A pool floor robot rolls on free wheels, and we need the one that goes at each side, 60,000 a year. It turns on a fixed 6.0 mm plastic pin whose axis is 24 mm above the pool floor. The fork around it has cheeks 15.7 mm apart at the pin and a plate 25 mm above the axis. Under water the wheel carries a newton or two at about 70 rpm, among sand and chlorine. The worst load comes on land, when the robot is set down full of water and two wheels take 60 N each.

The axle height fixes the diameter at 48 mm, which leaves 1 mm under the fork's plate. I mould it in PP, which stands chlorinated water and runs on a plastic pin with water as the only lubricant.

The bore is 6.3 mm, opening to 6.6 mm at the inner end, so sand washes through instead of jamming. The hub is 14.9 mm long and leaves about 0.4 mm to each cheek. At 60 N its bearing pressure is 60 / (6 x 14.9) = 0.7 MPa.

A solid 13 mm wide wheel would cool slowly and show sink marks, so it is a dish: a 2.6 mm web on the outside, a thin rim, and six 1.5 mm ribs behind. The outside stays smooth. The tread is highest near its middle and falls slightly to both sides, so the mould parts at the crown and both halves draw freely.

The model, in FreeCAD:

```python
"""Side wheel. A dished wheel, smooth toward +z, the outside."""

import math

import FreeCAD as App
import Part
from FreeCAD import Vector

SIDE_WHEEL_D = 48
SIDE_WHEEL_WIDTH = 13
AXLE_D = 6
SIDE_GAP = 8


def tapered(x0, x1, y0, y1, z0, z1, draft):
    """A rib of these sizes at z0 whose long sides lean in toward z1 by the draft."""
    lean = abs(z1 - z0) * math.tan(math.radians(draft))
    outline = Part.makePolygon([
        Vector(x0, y0, z0),
        Vector(x0, y1, z0),
        Vector(x0, y1 - lean, z1),
        Vector(x0, y0 + lean, z1),
        Vector(x0, y0, z0),
    ])
    return Part.Face(outline).extrude(Vector(x1 - x0, 0, 0))


def rounded_section(corners):
    """A face in the XZ plane from corners (x, z, fillet radius)."""
    points = [Vector(x, 0, z) for x, z, _ in corners]
    runs = []
    for i, (_, _, radius) in enumerate(corners):
        p = points[i]
        if not radius:
            runs.append((p, None, p))
            continue
        back = (points[i - 1] - p).normalize()
        ahead = (points[(i + 1) % len(points)] - p).normalize()
        angle = back.getAngle(ahead) / 2
        trim = radius / math.tan(angle)
        inward = (back + ahead).normalize()
        middle = p + inward * (radius / math.sin(angle) - radius)
        runs.append((p + back * trim, middle, p + ahead * trim))

    edges = []
    for i, (start, middle, end) in enumerate(runs):
        if middle is not None:
            edges.append(Part.Arc(start, middle, end).toShape())
        edges.append(Part.LineSegment(end, runs[(i + 1) % len(runs)][0]).toShape())
    return Part.Face(Part.Wire(edges))


r, half, bore, hub = SIDE_WHEEL_D / 2, SIDE_WHEEL_WIDTH / 2, AXLE_D / 2 + 0.15, SIDE_GAP - 0.55

section = rounded_section([
    (bore, hub, 0),
    (5.4, hub, 0),
    (5.5, half, 0),
    (r - 0.25, half, 4),
    (r, -2, 0),
    (r - 0.15, -half, 1.4),
    (r - 2.6, -half, 0),
    (r - 2.9, half - 2.6, 1.5),
    (5.6, half - 2.6, 0),
    (5.4, -hub, 0),
    (bore + 0.15, -hub, 0),
])
wheel = section.revolve(Vector(0, 0, 0), Vector(0, 0, 1), 360)

rib = tapered(5, r - 2, -0.75, 0.75, half - 2, 1 - half, draft=0.8)
ribs = [rib.rotated(Vector(0, 0, 0), Vector(0, 0, 1), 60 * k) for k in range(6)]

result = wheel.multiFuse(ribs).removeSplitter()
Part.show(result)
```
